- Covers the motor electronics on a child's walking exoskeleton, and must come off from outboard while its base stays on the machine.
- Zero: inboard face of the base, at its middle. Sizes in mm; forward and outboard are positive.
- Base: 96 long, 62 high, 4 thick, with M3 threads at 43 and 26 from the middle.
- Circuit board: 76 x 46, 10 out; the servo drive on it reaches 27 out. The supply's plug stands 29 behind the middle and needs room above it.
- Supply lead: 6 thick, from the rear, through an M12 gland.
- At the front a 17 mm loom and up to three 4 mm leads leave. Their pull must not reach the plugs.
- Room: 80 out, the end of the neighbouring joint drum.
- Indoors, knocked by doors and crutches. 12 a year.

Twelve boxes a year do not pay for a mould, so this is printed in PETG, standing on its closed outer side. The walls are 2.4 mm.

It covers the base's 96 x 62 mm and ends 68 mm out, which leaves about 39 mm above the drive for plugs and bends. From 36 mm out the rear wall steps 12 mm forward. The gland sits in that wall, 52 mm out, well above the supply plug. The front has a window from the same height, 57 mm wide and 23.5 mm high below the saddles. It is closed all round, so the looms are threaded through it before they are plugged in and tied.

Under the roof at the front are two saddles, each 12 mm wide with a 4 x 2 mm tunnel for a cable tie. One holds the loom and the other the thin leads, so a pull ends at the box.

Four 8 mm square posts take long M3 screws from outboard. The heads seat 35 mm out and are reached through 6.2 mm holes, so the box lifts off while the base stays put.

The model, in CadQuery:

```python
"""Driver box. Its four screws are reached from outboard, so it lifts off with the base and its circuit board left on the machine."""

import cadquery as cq

LEFT, RIGHT = 1, -1
SIDES = (LEFT, RIGHT)
BOX_L, BOX_H, BOX_W, BOX_WALL, BOX_STEP, BOX_STEP_Z, LID_T = 96, 62, 68, 2.4, 12, 36, 4
BOX_SCREW_AT = (43, 26)
BOX_GLAND_AT, BOX_SCREW_SEAT = (BOX_STEP - BOX_L / 2, 0, 52), BOX_STEP_Z - 1
TIE_AT = (42, 12, 51)
TIE_TUNNEL = 10.5
SADDLE_W = 12
WRAP_D = 17
CLEAR = {2: 2.4, 3: 3.4, 4: 4.5, 5: 5.5, 6: 6.6, 8: 9}


def block(x, y, z):
    return (
        cq.Workplane("XY", origin=(x[0], y[0], z[0]))
        .box(x[1] - x[0], y[1] - y[0], z[1] - z[0], centered=False)
    )


def at_screws(z):
    return cq.Workplane("XY", origin=(0, 0, z)).rarray(2 * BOX_SCREW_AT[0], 2 * BOX_SCREW_AT[1], 2, 2)


def at_ties(z):
    return cq.Workplane("XY", origin=(0, 0, TIE_AT[2] + z)).pushPoints([(TIE_AT[0], side * TIE_AT[1]) for side in SIDES])


x, y, w = BOX_L / 2, BOX_H / 2, BOX_WALL
piece = (
    block((-x, x), (-y, y), (LID_T, BOX_STEP_Z))
    .union(block((BOX_STEP - x, x), (-y, y), (BOX_STEP_Z, BOX_W)))
    .edges("|Z and (<X or >X)")
    .fillet(1)
    .cut(block((w - x, x - w), (w - y, y - w), (LID_T, BOX_STEP_Z - w)))
    .cut(block((BOX_STEP + w - x, x - w), (w - y, y - w), (LID_T, BOX_W - w)))
    .cut(block((0, x), (w - y, y - w), (BOX_STEP_Z, BOX_W - w)))
    .union(at_screws(LID_T).rect(8, 8).extrude(BOX_SCREW_SEAT - LID_T))
)

# saddles for the ties
piece = (
    piece
    .union(at_ties(WRAP_D / 2).rect(8, SADDLE_W).extrude(BOX_W - w - TIE_AT[2] - WRAP_D / 2))
    .cut(at_ties(TIE_TUNNEL).rect(4, SADDLE_W).extrude(2))
)

piece = (
    piece
    .cut(at_screws(LID_T).circle(CLEAR[3] / 2).extrude(BOX_STEP_Z))
    .cut(at_screws(BOX_SCREW_SEAT).circle(6.2 / 2).extrude(BOX_W))
    .cut(cq.Workplane("YZ", origin=BOX_GLAND_AT).circle(12.3 / 2).extrude(w))
)

result = piece
```
